- Return wheel at the far end of a toothed belt that drives a small linear axis.
- Belt: 3 mm pitch, 10 mm wide, 2.4 mm thick over the teeth. The teeth face the wheel, with their tips 8 mm from its axis.
- Pin: 5 mm journal, with 13 mm between its shoulder and the retaining clip.
- Bearings: two, 5 x 13 x 4 mm, one at each end of those 13 mm. A 5 mm spacer of 7 mm outside diameter parts their inner rings.
- Load: up to 120 N in each strand, so 240 N on the pin. Speed 500 rpm, reversing constantly.
- The belt must not climb off, even if the pin is slightly out of square.
- Closed from dust by a cover; never lubricated after assembly.
- Three axes in each machine: 900 a year.

A toothed wheel is not needed here, since the idler transmits nothing. The belt's tooth tips run on a plain 16 mm diameter.

Flanges of 22 mm stand 3 mm above that surface, more than the belt's 2.4 mm, so it cannot climb over them. They are 1 mm thick and leave an 11 mm track for the 10 mm belt.

The bearings' outer rings turn with the wheel, so they are pressed in. Each seat is 12.986 mm across and 4 mm deep, with a small lead-in. Between the seats a shoulder of 11.4 mm bore holds the outer rings apart and clears the 7 mm spacer.

That leaves a rim of 1.5 mm under the belt, backed by a bearing at each side. The wheel is turned from 6061 bar and anodised; its low mass helps an axis that keeps reversing.

The part in CadQuery (millimetres):

```python
"""Idler."""

import cadquery as cq

TIP_R = 8
IDLER_W = 13
IDLER_FLANGE = 22
BEARING_D = 13
BEARING_W = 4


def turned(profile):
    """Revolves (radius, z) points about z."""
    return cq.Workplane("XZ").polyline(profile).close().revolve(360, (0, 0, 0), (0, 1, 0))


IDLER_BORE, IDLER_LIP = (BEARING_D - 0.014) / 2, 1  # an N7 seat for the bearings
IDLER_HALF = [
    (IDLER_BORE - 0.8, BEARING_W),
    (IDLER_BORE, BEARING_W),
    (IDLER_BORE, 0.3),
    (IDLER_BORE + 0.3, 0),
    (IDLER_FLANGE / 2, 0),
    (IDLER_FLANGE / 2, IDLER_LIP),
    (TIP_R, IDLER_LIP),
]
IDLER_PROFILE = IDLER_HALF + [(r, IDLER_W - z) for r, z in IDLER_HALF[::-1]]


def make_idler():
    return turned(IDLER_PROFILE)


result = make_idler()
```
